We need the body that joins a hand stamp's handle to its type. Heights are from the seats of the type bridge; widths are from the centre.

- Bridge: flat tongues, 10 wide and 1.5 mm thick, push up against the seats. Tabs outside the body start 60.7 mm out. Paper is 6.9 mm below the seats; stay 3 mm off it.
- Axle: 6.8 mm, axis at 53.7 mm. It enters from the right, butts inside the left wall and takes an M4 screw through it. Bands pull it down.
- On the axle: 114.9 mm of wheels and spacers, needing 1 mm of play. Wheels are 58.5 mm across.
- Handle: 21 mm flat foot, sockets 4.3 mm wide and 2 mm deep at ±7.5 mm, and a central 4.8 mm screw from below, with a head 4 mm high.

Loads are 250 N down on the handle, or 70 N sideways 92 mm above its foot. Indoor use; 10,000 a year.

One blank of 2.5 mm DC01 makes the top and both legs. A progressive die suits 10,000 a year, a brake folds the lips, and chrome protects the steel.

The legs stand 116 mm apart inside, leaving 1.1 mm of play. The top is 90.7 mm above the seats, so the screw head clears the wheels by 1.25 mm.

A flat top, 28 mm wide, would see 250 × 116 / 4 / 29.2 = 248 MPa, too much for DC01. Lips sloping at 60° cut this to about 50 MPa. Rocking is less certain: one leg taking all 70 N sees about 190 MPa at its bend, so that needs a test.

Notches 10.4 mm wide give the tongues 0.2 mm a side. The axle holes are 7.1 mm on the right and 4.3 mm on the left. They sit 0.15 mm high because the bands pull the axle to the bottom of its hole. Two half-sheared pegs, 4 mm across and 1.5 mm high, enter the handle's sockets.

CAD program (CadQuery, mm):

```python
"""Frame. z = 0 lies 6.3 mm below the seats of the type bridge."""

from math import cos, radians, sin, tan
import cadquery as cq

RELIEF = 2
BLOCK_T = 2.8
BORE, SHEET_HOLE = 7, 7.1  # moulded in the wheels; punched in the right leg and the spacers
AXLE_D = BORE - 0.2
AXLE_Z = 60
FRAME_W, FRAME_T, TOP_Z = 121, 2.5, 97
TOP_W, LEG_BEND_R = 28, 1.5  # the top's flat width
LIP_R, LIP_ANGLE, LIP_L, SEAM = 2.5, 60, 9.5, 0.3
CHEEK_R, EAR_Y, FOOT_Y = 25, 24.5, 9.5  # the leg's half widths
EAR_Z, FOOT_Z, EDGE_R = 84.5, 3.7, 1.5
NECK_ANGLE, WAIST_ANGLE = 50, -40  # where the round cheek ends, about the axle
NECK_L, WAIST_L = 3.5, 2  # the tangents that leave it there
SCREW_HOLE = 5.3
END_HOLE = 4.3  # ISO 273 fine for the axle's M4 screw, in the left leg
PEG_D, PEG_H, PEG_X = 4, 1.5, 7.5  # half-sheared pegs that keep the handle from turning
BRIDGE_T = 1.5
BRIDGE_R = 0.75
BRIDGE_W = 14.5  # over its rounded edges; the flat between them is as wide as the tongues
BRIDGE_Z = RELIEF + BLOCK_T
CORNER_R = BRIDGE_R + BRIDGE_T
TONGUE_W = BRIDGE_W - 2 * CORNER_R
FORK_W, FORK_Z = TONGUE_W + 0.4, BRIDGE_Z + BRIDGE_T
LEG_X = FRAME_W / 2 - FRAME_T  # inner face
TOP_X = LEG_X - LEG_BEND_R  # where the leg's bend begins
LEG_Z = TOP_Z - FRAME_T - LEG_BEND_R  # and where it ends
HOLE_Z = AXLE_Z + (SHEET_HOLE - AXLE_D) / 2  # the bands pull axle and screw to the bottom of the legs' holes


def leg_corners():
    """Half a leg below its bend as (y, z, rounding): an ear that closes the lip's end, a round cheek, a taper to the foot."""
    shoulder = EAR_Y - (LEG_Z - EAR_Z) / tan(radians(LIP_ANGLE))
    reach = CHEEK_R * tan(radians(NECK_ANGLE - WAIST_ANGLE) / 2)
    neck, cheek, waist = ((CHEEK_R * cos(a) - along * sin(a), AXLE_Z + CHEEK_R * sin(a) + along * cos(a))
                          for a, along in ((radians(NECK_ANGLE), NECK_L), (radians(WAIST_ANGLE), reach),
                                           (radians(WAIST_ANGLE), -WAIST_L)))
    return [(shoulder, LEG_Z, 2 * EDGE_R), (EAR_Y, EAR_Z, EDGE_R), (*neck, EDGE_R),
            (*cheek, CHEEK_R), (*waist, EDGE_R), (FOOT_Y, FOOT_Z, EDGE_R)]


corners = leg_corners()
mid_z = TOP_Z - FRAME_T / 2
top = cq.Workplane("XY", origin=(0, 0, mid_z)).box(2 * TOP_X, TOP_W, FRAME_T)

# the lip's bend stops short of the leg's, as a corner relief
lip_axis = -(FRAME_T / 2 + LIP_R)
lip_bend = (
    cq.Workplane("XZ", origin=(0, -TOP_W / 2, mid_z))
    .rect(2 * TOP_X, FRAME_T)
    .revolve(LIP_ANGLE, (0, lip_axis), (1, lip_axis))
)
lip_a, lip_mid_r = radians(LIP_ANGLE), LIP_R + FRAME_T / 2
root = cq.Plane(
    origin=(0, -TOP_W / 2 - lip_mid_r * sin(lip_a), TOP_Z - FRAME_T - LIP_R + lip_mid_r * cos(lip_a)),
    xDir=(1, 0, 0),
    normal=(0, -cos(lip_a), -sin(lip_a)),
)
lip = cq.Workplane(root).rect(2 * (LEG_X - SEAM), FRAME_T).extrude(LIP_L).union(lip_bend)

leg_axis = -(FRAME_T / 2 + LEG_BEND_R)
leg_bend = (
    cq.Workplane("YZ", origin=(TOP_X, 0, mid_z))
    .rect(TOP_W, FRAME_T)
    .revolve(90, (0, leg_axis), (1, leg_axis))
)
leg = (
    cq.Workplane("YZ", origin=(LEG_X, 0, 0))
    .polyline([(0, LEG_Z), *[c[:2] for c in corners], (0, FOOT_Z)])
    .close()
    .extrude(FRAME_T)
)
for y, z, r in corners:
    leg = leg.edges("|X").edges(cq.selectors.NearestToPointSelector((LEG_X + FRAME_T / 2, y, z))).fillet(r)
fork = (
    cq.Workplane("YZ", origin=(LEG_X, 0, FOOT_Z))
    .rect(FORK_W, 2 * (FORK_Z - FOOT_Z))
    .extrude(FRAME_T)
)
leg = leg.mirror("XZ", union=True).cut(fork).union(leg_bend)

frame = top.union(lip).union(lip.mirror("XZ")).union(leg).union(leg.mirror("YZ"))

for side, d in ((-1, END_HOLE), (1, SHEET_HOLE)):
    frame = frame.cut(
        cq.Workplane("YZ", origin=(side * LEG_X, 0, HOLE_Z)).circle(d / 2).extrude(side * FRAME_T)
    )
frame = frame.cut(cq.Workplane("XY", origin=(0, 0, TOP_Z)).circle(SCREW_HOLE / 2).extrude(-FRAME_T))

pegs = (
    cq.Workplane("XY", origin=(0, 0, TOP_Z))
    .pushPoints([(-PEG_X, 0), (PEG_X, 0)])
    .circle(PEG_D / 2)
    .extrude(PEG_H)
)
result = frame.union(pegs).cut(pegs.translate((0, 0, -FRAME_T)))
```
